A fan motor's winding ends on two of these, which pass its current to the circuit board; that makes 200,000 a year. Distances are from the motor's steel core.
- Held in a plastic post, 3.2 mm wide, that ends 3.3 mm from the core. The part is moulded in and must stay insulated from the core.
- Winding wire, 0.65 mm, is wrapped three times round it between post and board, under tension, and soldered.
- Board: from 5.8 to 6.8 mm, with a 1.3 mm hole; soldered.
- The motor seat's floor lies at 8.8 mm.
- Current: up to 3.4 A rms, cut off above 4 A.
- The board is dropped over both pins at once.

It must solder well, carry 4 A and resist the pull of the wire, so it is tinned phosphor bronze, cut from wire and headed.

The diameter is 1.1 mm: 4 A through 0.95 mm² is 4.2 A/mm², and the board's hole keeps 0.1 mm all round for solder. The length is 7 mm. Set 0.8 mm off the core, it leaves 2.5 mm bare for the wraps, which need about 2 mm, and stands 1 mm beyond the board for the joint. That is still 1 mm short of the seat's floor.

A head 1.6 mm across and 0.5 mm thick lies deep in the post and stops the pin from pulling out. The other end has a 0.2 mm chamfer to find the board's hole.

The model, in OpenSCAD:

```openscad
// Terminal pin. z = 0 is the end beyond the board, 7.8 mm from the core; z rises towards the core.

$fn = 96;

PIN_D = 1.1;
PIN_L = 7;
PIN_HEAD_D = 1.6;
PIN_HEAD_H = 0.5;
CHAMFER = 0.2;

rotate_extrude()
    polygon([
        [0, 0],
        [PIN_D / 2 - CHAMFER, 0],
        [PIN_D / 2, CHAMFER],
        // the head anchors it in its post
        [PIN_D / 2, PIN_L - PIN_HEAD_H],
        [PIN_HEAD_D / 2, PIN_L - PIN_HEAD_H],
        [PIN_HEAD_D / 2, PIN_L],
        [0, PIN_L],
    ]);
```
